Under the front of a toy wagon, this piece carries the front axle, steers it and links it to a toy tractor, whose hitch is a 5.2 to 5.5 mm hole in a 2 mm plate with its underside 14 to 16 mm above the floor. With the datum on the floor under the steering axis, an 8 mm kingpin comes down through it, the wagon rests on it with an 18 mm ring at z 31.5, a fixed 12 mm washer lies below with its top at z 27.2, and a 2.4 mm axle with 2.55 mm ends runs at z 13.25 between hubs 46.8 mm apart. The hitch hole must be at least 65 mm ahead, nothing may reach beyond a 76 mm radius because the piece turns right round under the wagon, and it bears 70 N forward, up or down at the hitch; 100,000 are made a year.

70 N up or down at the hitch decides the shape. Plate, legs and drawbar are one zinc die casting with a stepped parting along the crank, so no joint has to carry the bending.

The pin stands 70 mm ahead and its toe ends at 74 mm, inside the turning limit. The bar grows from 4.4 x 3.2 mm at the pin to 7 x 5.3 mm at the flare. Its worst section, at the crank's lower end, sees 70 x 37 / 17 = about 150 MPa, below the zinc's 220 MPa yield.

An 18 mm turntable, 4 mm thick, fills the space between ring and washer less 0.3 mm of play. The 4.4 mm pin has a round heel, to tilt into the hole, and a 1.3 mm toe that catches under the plate. The toe points forward, clear of the bar, so the die opens without a slide.

The 2 mm legs are drilled in line at 2.75 mm, which lets the axle's ends through after painting.

CAD program (CadQuery, mm):

```python
"""Bolster. Origin: on the ground, under the kingpin."""

from math import radians, sqrt, tan
import cadquery as cq

WIDTH = 70.5
FILLET = 0.6
DRAFT = 1
POCKET_DRAFT = 3
RELIEF_DRAFT = 15
LEG_W, LEG_T, LEG_Y = 14, 2, 22
LEG_FOOT, LEG_R = 6, 6  # the legs' ends below the axle
AXLE_HOLE = 2.75
PAD_D = 18
PAD_Z = 31.5
KING_HOLE = 8.3
PLATE_TOP, PLATE_T, LEG_ROOT_R, FLAT_X = 30, 2.5, 1.5, -8.7  # bolster plate, and the gate's flat on its turntable
ROOT_X, FLARE_X, CRANK_X, HITCH_X = 9, 17, 33, 70  # from the kingpin
ROOT_W, FLARE_W, CRANK_W, BAR_R = 13, 7, 5.5, 0.8
FLARE_TOP, BAR_TOP, FLARE_T, CRANK_T, BAR_T = 29, 23, 5.3, 4.8, 3.2
PIN_D, PIN_L, PIN_LEAN, HEEL_R = 4.4, 8, 3, 2  # hitch pin, for a tractor's hole of 5.2 to 5.5 in a 2 mm plate
TOE_D, TOE_OUT, TOE_T = 3.6, 1.3, 1
TYRE_D = 26.5


def rise(run, degrees):
    return run * tan(radians(degrees))


AXLE_Z = TYRE_D / 2
PLATE_UNDER = PLATE_TOP - PLATE_T
BAR_UNDER = BAR_TOP - BAR_T
PIN_FOOT = (HITCH_X + rise(PIN_L, PIN_LEAN), BAR_UNDER - PIN_L)
BAR_SECTIONS = [  # x, height of the underside, width, depth
    (ROOT_X, PLATE_UNDER, ROOT_W, PAD_Z - PLATE_UNDER), (FLARE_X, FLARE_TOP - FLARE_T, FLARE_W, FLARE_T),
    (CRANK_X, BAR_TOP - CRANK_T, CRANK_W, CRANK_T), (HITCH_X, BAR_UNDER, PIN_D, BAR_T)]


def leg_section(z):
    """Width and thickness of an axle leg at that height."""
    grown = 2 * rise(z - AXLE_Z, DRAFT)
    return LEG_W + grown, LEG_T + grown


def bar_section(z, w, t):
    """Section of the drawbar, with drafted sides and rounded top corners."""
    top = w / 2 - rise(t, POCKET_DRAFT)
    return (
        cq.Sketch()
        .polygon([(-w / 2, z), (w / 2, z), (top, z + t), (-top, z + t), (-w / 2, z)])
        .vertices(">Y")
        .fillet(BAR_R)
        .reset()
    )


# Plate with two legs, and a round turntable
wide, thick = leg_section(PLATE_UNDER)
under = cq.Workplane("XY", origin=(0, 0, PLATE_UNDER))
plate = (
    under.rect(wide, 2 * LEG_Y + thick)
    .extrude(PLATE_T, taper=POCKET_DRAFT)
    .faces(">Z").edges().fillet(FILLET)
)
legs = (
    cq.Workplane("XY", origin=(0, 0, PLATE_UNDER))
    .pushPoints([(0, LEG_Y), (0, -LEG_Y)])
    .rect(wide, thick)
    .extrude(AXLE_Z - LEG_FOOT - PLATE_UNDER, taper=DRAFT)
    .faces("<Z").edges("<X or >X").fillet(LEG_R)
)
bolster = (
    plate.union(legs)
    .faces(cq.selectors.NearestToPointSelector((0, 0, PLATE_UNDER)))
    .edges("<Y or >Y")
    .fillet(LEG_ROOT_R)
)
pad_t = PAD_Z - PLATE_UNDER
turntable = (
    cq.Workplane("XY", origin=(0, 0, PLATE_UNDER))
    .circle(PAD_D / 2 + rise(pad_t, POCKET_DRAFT))
    .extrude(pad_t, taper=POCKET_DRAFT)
)
flat = (
    cq.Workplane("XZ")
    .polyline([
        (FLAT_X, PLATE_UNDER), (FLAT_X + rise(pad_t, POCKET_DRAFT), PAD_Z),
        (-PAD_D, PAD_Z), (-PAD_D, PLATE_UNDER)])
    .close()
    .extrude(PAD_D, both=True)
)
bolster = bolster.union(turntable.cut(flat))

# Cranked drawbar with a flared root and a round nose
sections = [
    bar_section(z, w, t).moved(cq.Location((0, 0, x)))
    for x, z, w, t in [(0, *BAR_SECTIONS[0][1:]), *BAR_SECTIONS]]
drawbar = cq.Workplane("YZ").placeSketch(*sections).loft(ruled=True)
half_section = (
    bar_section(*BAR_SECTIONS[-1][1:])
    .push([(PIN_D, BAR_TOP)])
    .rect(2 * PIN_D, 4 * BAR_T, mode="s")
    .reset()
)
nose = (
    cq.Workplane("YZ", origin=(HITCH_X, 0, 0))
    .placeSketch(half_section)
    .revolve(180, (0, 0, 0), (0, 1, 0))
)
bolster = bolster.union(drawbar).union(nose)

# Hitch pin: its round heel lets it tilt into the tractor's hole, and its toe catches under the plate
x, z = PIN_FOOT
foot = cq.Wire.makeCircle(PIN_D / 2, cq.Vector(x, 0, z), cq.Vector(0, 0, 1))
lean = cq.Vector(HITCH_X - x, 0, PIN_L)
pin = cq.Workplane(obj=cq.Solid.extrudeLinear(foot, [], lean))
heel = (
    cq.Workplane("XZ", origin=(x - PIN_D / 2 + HEEL_R, 0, z + HEEL_R))
    .moveTo(-HEEL_R, 0)
    .threePointArc((-HEEL_R * sqrt(0.5), -HEEL_R * sqrt(0.5)), (0, -HEEL_R))
    .lineTo(0, -PIN_D)
    .lineTo(-PIN_D, -PIN_D)
    .lineTo(-PIN_D, 0)
    .close()
    .extrude(PIN_D, both=True)
)
toe = (
    cq.Workplane("XY", origin=(x + (PIN_D - TOE_D) / 2 + TOE_OUT, 0, z))
    .circle(TOE_D / 2)
    .extrude(TOE_T, taper=RELIEF_DRAFT)
)
bolster = bolster.union(pin.cut(heel)).union(toe)

# Holes for the kingpin and the axle
king_hole = (
    cq.Workplane("XY", origin=(0, 0, PLATE_UNDER))
    .circle(KING_HOLE / 2)
    .extrude(pad_t, taper=-1.5 * DRAFT)
)
axle_hole = (
    cq.Workplane("XZ", origin=(0, 0, AXLE_Z))
    .circle(AXLE_HOLE / 2)
    .extrude(WIDTH, both=True)
)
result = bolster.cut(king_hole).cut(axle_hole)
```
